- Two jobs behind a sewer camera's head: it is the nut that pulls the head's neck tight into its carrier, and it is the rim to which the cable plug is clamped.
- Datum: the carrier's rear face.
- Neck: M30 x 1.5 outside thread from 1 to 12 mm, then plain, 25.96 mm diameter, running on past the joint.
- Joint with the plug: at 48 mm. The plug's rim is 46 mm across. A clamp ring, 46 mm bore and 15.5 mm wide, spans the joint and needs 8 mm of rim on this side.
- Load: the head hangs forward with about 4.5 N m. Over the neck flange's 25 mm radius, that pulls the nut with 180 N.
- It must not work loose, and water must not stand in it.
- 60 a year.

Eleven millimetres of engaged M30 thread hold 180 N many times over, so the size follows from the neighbours. The sleeve is 48 mm long, from the carrier to the joint. Its 54 mm body gives a broad face on the carrier, and the last 8 mm step down to the 46 mm rim.

Turned 6061 suits a round piece at this number. Behind the thread the bore opens to 30.6 mm, then to 38 mm from 22 mm onward, which leaves a 4 mm wall under the clamp ring.

The open space round the neck would hold sewage, so eight 5 mm holes at 30 mm, 45 degrees apart, drain it. A pin spanner uses the same holes to tighten the nut. In line with one of them, an M4 hole at 17.5 mm takes a set screw that bears on the neck's plain part and locks the sleeve. The wall there is nearly 12 mm thick, enough to hide the screw.

One drain hole wouldn't do: a nut stops wherever its thread comes tight, and with that hole on top the space would stay full. With eight, one is always within 22.5 degrees of the bottom, and less than 1 mm of water stays in the bore, however the nut stops.

CAD program (CadQuery, mm):

```python
"""Neck sleeve. The neck's nut: a pin spanner tightens it by the holes that also drain it, however it stops, and a set screw locks it."""

import cadquery as cq

SOCKET_D = 54
LAND_D = 46
LAND = 8
NECK_THREAD = 30
SLEEVE = 48
SLEEVE_THREAD = 12
SLEEVE_HOLLOW = (38, 22)
SPANNER_HOLES = (5, 30, 8)  # diameter, station and number
SLEEVE_SCREW_AT = 17.5

sleeve = (
    cq.Workplane("XY")
    .circle(SOCKET_D / 2)
    .extrude(SLEEVE - LAND)
    .edges("%CIRCLE")
    .chamfer(0.5)
    .faces(">Z")
    .workplane()
    .circle(LAND_D / 2)
    .extrude(LAND)
    .faces(">Z")
    .workplane()
    .hole(SLEEVE_HOLLOW[0], SLEEVE - SLEEVE_HOLLOW[1])
    .faces(">Z")
    .workplane()
    .hole(2 * 15.3, SLEEVE - SLEEVE_THREAD)
    .faces(">Z")
    .workplane()
    .hole(NECK_THREAD)
    .faces(">Z")
    .edges()
    .chamfer(0.5)
)

screw_hole = cq.Workplane("XZ", origin=(0, 0, SLEEVE_SCREW_AT)).circle(4 / 2).extrude(-SOCKET_D / 2)
sleeve = sleeve.cut(screw_hole)

spanner_hole = cq.Workplane("XZ", origin=(0, 0, SPANNER_HOLES[1])).circle(SPANNER_HOLES[0] / 2).extrude(SOCKET_D / 2)
for i in range(SPANNER_HOLES[2]):  # all round, so that one is always near the bottom
    sleeve = sleeve.cut(spanner_hole.rotate((0, 0, 0), (0, 0, 1), i * 360 / SPANNER_HOLES[2]))

result = sleeve
```
